The mains cord of a furnace ends in a box on the back of its base, with breaker and fuses. This part is the box without its cover; 60 a year.

Datum: centre of its seat; x toward the furnace's middle, y up, z out.
- Wall: M4 threads on 130 × 120; a 32 mm wire passage at x = 102, y = 58; 10 mm holes at x = -76 and 90, y = 0, with room for nuts behind the seat.
- Rail: screws at those two x. Its units fill x = -70 to 84 and y = ±41; their busbar reaches y = -55.
- Cover: 250 wide, lies at z = 71.5, M4 screws on 230 × 110. Its skirts close top and bottom, inner faces at y = ±81.5.
- Cord: 21 mm, three 10 mm² cores, M32 gland on the -x end; allow a 100 N pull.
- Room: x = ±135.
- Live parts inside; must be earthed. One of the rail's units is the earth terminal, which takes the cord's earth core and is joined to the rail by its metal foot.

The cover's skirts already close top and bottom, so the box needs only a back, two ends and a lip on each end. That is a channel with four parallel bends and no corner to weld. I make it from 1.5 mm DC01, laser-cut, bent and powder-coated with its nuts masked.

It is 250 mm wide, to match the cover, and 160 mm tall, which leaves 1.5 mm inside each skirt. Between the gland's wall and the breaker there is 53.5 mm in which the stiff 10 mm² cores can spread and turn. Above the units 39 mm remains for wires, and below their busbar 25 mm.

The gland's 32.5 mm hole is centred 34 mm from the seat. A 100 N pull there tips the box with 100 × 34 = 3,400 N·mm, or 3,400 / 130 / 2 = 13 N on each of two screws.

The lips are 18 mm wide and hold pressed-in nuts for the cover. The rail's nuts are pressed into the back, and a 24 mm hole takes a grommet for the wires. The box gets its earth from the earth terminal, through the bare rail, its two screws and their masked nuts, so paint must stay out of those threads.

CAD program (OpenSCAD, mm):

```openscad
// Inlet box. z = 0 on its seat, x toward the furnace's middle.
// y points down here, against the brief's: the wire passage at its y = 58 is at -58.

$fn = 96;

BASE_T = 1.5;
CLEAR_M4 = 4.5;
CLINCH_HOLE_M4 = 5.4;
GROMMET_HOLE = 24;
INLET_W = 250;
INLET_H = 166;
INLET_D = 71.5;
INLET_LIP = 18;
INLET_SCREWS = [130, 120];
INLET_COVER_SCREWS = [230, 110];
INLET_RAIL_SCREWS = 166;
INLET_RAIL_X = 7;
INLET_GROMMET = [102, -58];
GLAND_D = 32;
GLAND_OUT = 34;
eps = 0.01;

// The four places of a rectangular hole pattern.
function corners(size) = [for (i = [-1, 1], j = [-1, 1]) [i * size[0] / 2, j * size[1] / 2]];

INLET_RAIL_PLACES = [for (k = [-1, 1]) [INLET_RAIL_X + k * INLET_RAIL_SCREWS / 2, 0]];

side = INLET_W / 2;
lip = side - INLET_LIP;

// Section of the bent sheet, with t as the inside radius of its bends.
module sheet_section(t) {
    difference() {
        offset(r = 2 * t) bend_centres(2 * t);
        offset(r = t) bend_centres(2 * t);
        translate([-lip, INLET_D - t - eps])
            square([2 * lip, t + 2 * eps]);
    }
}

// Rectangle with its corners on the axes of the bends.
module bend_centres(inset) {
    translate([-side + inset, inset])
        square([INLET_W - 2 * inset, INLET_D - 2 * inset]);
}

// Holes that reach depth to both sides of the XY plane.
module holes(places, d, depth) {
    for (p = places)
        translate(p)
            cylinder(d = d, h = 2 * (depth + eps), center = true);
}

difference() {
    rotate([90, 0, 0])
        linear_extrude(INLET_H - 4 * BASE_T, center = true)
            sheet_section(BASE_T);

    holes(corners(INLET_SCREWS), CLEAR_M4, BASE_T);
    holes(INLET_RAIL_PLACES, CLINCH_HOLE_M4, BASE_T);
    holes([INLET_GROMMET], GROMMET_HOLE, BASE_T);
    translate([0, 0, INLET_D])
        holes(corners(INLET_COVER_SCREWS), CLINCH_HOLE_M4, BASE_T);
    translate([-side, 0, 0])
        rotate([90, 0, 90])
            holes([[0, GLAND_OUT]], GLAND_D + 0.5, BASE_T);
}
```
